Each leg of our 18 m dinosaur figure bolts down to the base through one of these; we need 48 a year. Take the leg's axis as datum, x along the base rail.

Below: a steel channel 160 wide, its flat web on top, 65 above the slab. At y = ±190 two M20 anchors come up through 60 mm square sleeves that end level with the web.

Above: the leg's flange, 290 square and 15 thick, with eight M20 x 35 bolts on a 115 grid (the middle place is free). It has 19 mm holes for 18 mm pilot pins at (-57.5, 115) and (57.5, -115), and a 110 mm opening at the centre. Water that gets into the hollow leg runs out there and must get away.

In a gale the leg brings 7 kN m about x and 5 kN of uplift. Outdoors, all year.

The seat has to pass a bending moment from eight bolts to two anchors and a rail, so I make it one flat plate: S235, laser-cut, then tapped and reamed, and welded to the rail.

It is 25 mm thick. The bolts reach 20 mm into it, one full diameter of thread. The anchor on the pulled side takes 7 / 0.38 + 2.5 = 21 kN. That acts 75 mm outside the bolt row, where 212 mm of plate is left between the holes, and gives about 71 MPa.

The body matches the 290 mm flange. Two ears taper to 110 mm and carry the anchor holes, 22 mm wide, out to where a nut clears the flange; the plate is 450 mm long in all.

The centre hole is 170 mm, wider than the 160 mm rail. Water from the leg lands on the web and runs off through a 5 mm gap at each side. The two pilot holes are reamed to 18 mm for pressed pins.

CAD program (build123d, mm):

```python
"""Foot seat."""

from build123d import *

ANCHOR_HOLE = 22
FOOT_ANCHOR_Y = 190
FOOT_SEAT_L = 450
FOOT_EAR_W = 110
FOOT_DRAIN_D = 170
LEG_FLANGE = 290
LEG_SEAT_T = 25
LEG_BOLT_PITCH = 115
PILOT_D = 18
LEG_PILOTS = [(-LEG_BOLT_PITCH / 2, LEG_BOLT_PITCH), (LEG_BOLT_PITCH / 2, -LEG_BOLT_PITCH)]
BOLTS = {"Leg bolt": (20, 35), "Flange bolt": (16, 40), "Neck bolt": (16, 35), "Head bearing bolt": (14, 30), "Mid flange bolt": (12, 20), "Head flange bolt": (10, 20),
         "Small crank bolt": (8, 25), "Shelf bolt": (8, 25), "Gearmotor bolt": (6, 12), "Earth stud": (6, 10), "Box bolt": (5, 10)}  # ISO 4017, grade 8.8
LEG_BOLTS = [(i * LEG_BOLT_PITCH, j * LEG_BOLT_PITCH) for i in (-1, 0, 1) for j in (-1, 0, 1) if i or j]


def holes(places, d):
    """Round holes in the sketch at hand."""
    with Locations(*places):
        Circle(d / 2, mode=Mode.SUBTRACT)


side = [(FOOT_EAR_W / 2, -FOOT_SEAT_L / 2), (LEG_FLANGE / 2, -LEG_FLANGE / 2), (LEG_FLANGE / 2, LEG_FLANGE / 2), (FOOT_EAR_W / 2, FOOT_SEAT_L / 2)]
with BuildPart() as seat:
    with BuildSketch():
        Polygon(*side, *[(-x, -y) for x, y in side], align=None)
        holes(LEG_BOLTS, BOLTS["Leg bolt"][0])
        holes([(0, -FOOT_ANCHOR_Y), (0, FOOT_ANCHOR_Y)], ANCHOR_HOLE)
        holes(LEG_PILOTS, PILOT_D)
        holes([(0, 0)], FOOT_DRAIN_D)
    extrude(amount=LEG_SEAT_T)

result = seat.part
```
